This shaft carries one driven wheel of a cat toy and the last gear of its drive. Positions are along the axle from the toy's middle plane, in mm:

- Inner plain bearing: bore 2.65, from 9.0 to 12.1, with a thrust face at its outer end.
- Plastic output gear: hub from 15.3 to 18.15, bore 3.92, and a recess 5.2 across and 0.6 deep in its inner side, where a chamfer opens the bore to 4.22. It is pressed on from the wheel's end.
- Outer plain bearing: bore 4.15 at its outer end, drafted to 4.26 at its inner end, from 18.3 to 23.6. The gear's hub may run against its inner face.
- Wheel: hexagon socket, 3.5 across flats, from 24.7 to 28.6, held by an M2 × 5 screw through a 1.3 seat.
- Compound gear beside the shaft: from 12.5 to 14.7, its teeth pass 2.52 from the axle's centre line.

The shaft passes 3.7 N mm at 450 rpm, and 15 N mm at stall. The wheel may be pulled outwards with 50 N. 400,000 a year.

A press fit in plastic shouldn't carry the 50 N pull, so a collar 5.0 mm across, 0.6 thick at its rim and 1.0 at its root, sits in the gear's recess and draws the gear against the bearing's face. It bears on about 5.6 mm², or 9 MPa. Under the gear the 4.0 body is knurled to pass the torque.

Inward thrust goes to a shoulder at 12.25, where the body steps down to a 2.5 journal. It leaves 0.15 to the thrust face.

The wheel's end is a hexagon, 3.4 across flats and 4.2 long. It fits within the 4.0 body, so gear and bearing can pass over it. The M2 thread is 5.0 deep and leaves 0.7 of steel at the flats.

Journal, collar and hexagon all suit cold heading, which at 400,000 a year wastes far less steel than turning from 5 mm bar. Knurling, drilling and tapping follow, then nickel plate against rust.

The part in CadQuery (millimetres):

```python
"""Wheel shaft. Knurled under the output gear, with a collar that takes a pull on the wheel; a hexagon drives the wheel, and an M2 screw holds it.
The knurl isn't drawn. Z runs toward the wheel from the shaft's inner end, which lies 9.0 from the toy's middle plane; the _AT sizes are from that plane."""

import math

import cadquery as cq

PLAY = 0.15  # running play on a diameter, and end play at each side
PILOT_D = 1.6
OUTPUT_W = 2.6
GEAR_HUB = 0.25
PLATE_AT, PLATE_T = 10.4, 1.4
COVER_AT = PLATE_AT + PLATE_T
CEILING_AT = 18.3
THRUST = 0.3
SHAFT_D, JOURNAL_D, HEX_AF = 4.0, 2.5, 3.4
SHAFT_AT, SHAFT_END_AT, HEX_L = 9.0, 28.6, 4.2
SHOULDER_AT = COVER_AT + THRUST + PLAY
OUTPUT_AT = CEILING_AT - PLAY - OUTPUT_W - GEAR_HUB
COLLAR_D, COLLAR_T, COLLAR_SINK = 5.0, 0.8, 0.6  # sunk in the output gear
WHEEL_SCREW_D = 2.0
TAP_DEPTH = 5.0


def half_section(*points):
    """A half section through (r, z) points, to revolve about Z."""
    return cq.Workplane("XZ").polyline(points).close()


def shaft_section():
    """(r, z) round the wheel shaft, from its inner end."""
    shoulder, collar, end = SHOULDER_AT - SHAFT_AT, OUTPUT_AT + COLLAR_SINK - SHAFT_AT, SHAFT_END_AT - SHAFT_AT
    return [(0, 0), (JOURNAL_D / 2 - 0.3, 0), (JOURNAL_D / 2, 0.3), (JOURNAL_D / 2, shoulder), (SHAFT_D / 2 - 0.2, shoulder),
            (SHAFT_D / 2, shoulder + 0.2), (SHAFT_D / 2, collar - COLLAR_T - 0.2), (COLLAR_D / 2, collar - COLLAR_T + 0.2),
            (COLLAR_D / 2, collar), (SHAFT_D / 2, collar), (SHAFT_D / 2, end - 0.4), (SHAFT_D / 2 - 0.4, end), (0, end)]


end = SHAFT_END_AT - SHAFT_AT
shaft = half_section(*shaft_section()).revolve(360, (0, 0, 0), (0, 1, 0))

around_hex = (
    cq.Workplane("XY", origin=(0, 0, end))
    .circle(SHAFT_D)
    .polygon(6, HEX_AF / math.cos(math.radians(30)))
    .extrude(-HEX_L)
)

drilled = end - TAP_DEPTH - 1.2
screw_hole = half_section(
    (0, end), (WHEEL_SCREW_D / 2, end), (WHEEL_SCREW_D / 2, end - TAP_DEPTH), (PILOT_D / 2, end - TAP_DEPTH),
    (PILOT_D / 2, drilled), (0, drilled - 0.5),
).revolve(360, (0, 0, 0), (0, 1, 0))

result = shaft.cut(around_hex).cut(screw_hole)
```
